Two wheels of a robot stand at opposite ends of a solar panel and must advance together, though only one is driven. Design the shaft between them. The wheels' inner faces are 2,184 mm apart. From each a 12.97 mm spigot stands out 30 mm, drilled through at 5.5 mm, 10 mm from the face. One wheel is fitted after the shaft, and its spigot is then pushed in through it from outside. A clamp around each end will squeeze your shaft onto the spigot with 4.5 kN. The driven wheel passes on at most 2.6 N m, in both directions, at 60 rpm. At that torque the 100 mm wheels may be no more than 1 mm out of step at their rims. The axis is 50 mm above the glass and the shaft must not touch it. It lives outdoors. Other lengths will be ordered, so avoid anything tied to this one. 600 a year.

Stiffness in twist sets the section; strength hardly matters at 2.6 N m. A stainless 304 tube of 16 x 2 has a polar second moment of 4,400 mm⁴. Over 2,182 mm it twists by 2,600 x 2,182 / (77,000 x 4,400) = 0.017 rad, which is 0.84 mm at the rim. It weighs 1.5 kg and sags about 5 mm if the ends are free to tilt, and 37 mm of air is left under it.

The stock tube's 12 mm bore is too small for the spigots, so both ends are opened to 12.8 mm with a core drill and reamed to 13 mm, 34 mm deep. That leaves a 1.5 mm wall, thin enough for the clamp to close the 0.03 mm of play. A small countersink leads the spigot in.

The tube is 2 mm shorter than the space, so it never jams between the wheels. The 5.5 mm cross holes are 9 mm from its ends. Everything is sawn, reamed and drilled in a jig, so a new length is only another saw stop.

CAD program (OpenSCAD, mm):

```openscad
/*
Long shaft. It lies along z, and z = 0 is midway between the wheels.
SPAN is the length of the robot's beam; WHEEL_IN, CROSS_Z and SHAFT_END are measured from the beam's ends, negative inward.
*/

$fn = 96;

SPAN = 2320;
WHEEL_W = 60;
WHEEL_GAP = 8;
WHEEL_IN = -WHEEL_GAP - WHEEL_W;
CLAMP_L = 20;
CROSS_Z = WHEEL_IN - CLAMP_L / 2;
SHAFT_D = 16;
SHAFT_WALL = 2;
SHAFT_END = WHEEL_IN - 1;
SHAFT_BORE = 13;  // reamed H7
SHAFT_BORE_DEEP = 34;
SHAFT_L = SPAN + 2 * SHAFT_END;

EDGE = 0.5;
d = SHAFT_D;
wall = SHAFT_WALL;
length = SHAFT_L;
bore = SHAFT_BORE;
bore_deep = SHAFT_BORE_DEEP;
hole_z = SPAN / 2 + CROSS_Z;
hole_d = 5.5;
eps = 0.01;

// Bore with a 90 degree countersink, going down from z = 0.
module countersunk_bore() {
    sink_r = bore / 2 + EDGE;
    translate([0, 0, -bore_deep])
        cylinder(h = bore_deep + eps, d = bore);
    translate([0, 0, -sink_r])
        cylinder(h = sink_r + eps, r1 = 0, r2 = sink_r + eps);
}

difference() {
    cylinder(h = length, d = d, center = true);
    cylinder(h = length + 2 * eps, r = d / 2 - wall, center = true);

    for (end = [0, 1])
        mirror([0, 0, end]) {
            translate([0, 0, length / 2])
                countersunk_bore();
            translate([0, 0, hole_z])
                rotate([0, 90, 0])
                    cylinder(h = 2 * d, d = hole_d, center = true);
        }
}
```
